Behind a valve's plug is a chamber that may hold leaked reagent. The turning stem leaves it toward the motor, and this part closes the way round the stem.

- Stem: 6 mm, with a 4.5 x 1 mm O-ring in a groove 4.5 mm across and 1.3 mm wide. The groove's middle lies 1.5 mm behind the spring's rear end. The stem may run 0.3 mm off centre, and this part must follow it.
- Spring: 9.2 mm outside, 6.8 mm inside; it presses backward with 50 N.
- Pocket: 10 mm bore. Its flat floor lies 2.5 mm behind the spring and has a 6.6 mm hole.
- It must seal on the stem and on the floor against water-based reagents, while the stem turns.
- One per pump, 800 pumps a year.

A seal fixed in the housing would be squeezed to one side by a stem that runs off centre. This one floats: a plain PTFE ring, 9.4 mm outside, with 0.3 mm all round in its pocket.

The 6.1 mm bore sets the squeeze. Between it and the groove the O-ring has 0.8 mm for its 1 mm cord, so it is pressed by 20 %. A 0.3 mm lead-in opens the front to 6.7 mm, wider than the free O-ring at 6.5 mm, so the ring goes in unharmed.

The rear face seals on the pocket's floor. The spring's 50 N over 35 mm² gives 1.4 MPa, which PTFE bears, and it still slides. The ring is 2.5 mm long and covers the groove's full width.

It is turned and reamed from rod. The sealing face is finished in a second chucking, so it has no parting mark.

The model, in CadQuery:

```python
"""Valve gland. The stem's O-ring seals in its bore, and the spring seals its rear face on the pocket's floor.
z = 0 is that rear face; the spring's rear end bears on the front, at z = 2.5."""

import cadquery as cq

LEAD = 0.3  # lead-in chamfer of the bore
GLAND_D = 9.4
GLAND_BORE = 6.1
GLAND_L = 2.5

result = (
    cq.Workplane("XY")
    .circle(GLAND_D / 2)
    .circle(GLAND_BORE / 2)
    .extrude(GLAND_L)
    .faces(">Z")
    .edges(cq.selectors.RadiusNthSelector(0))
    .chamfer(LEAD)
)
```
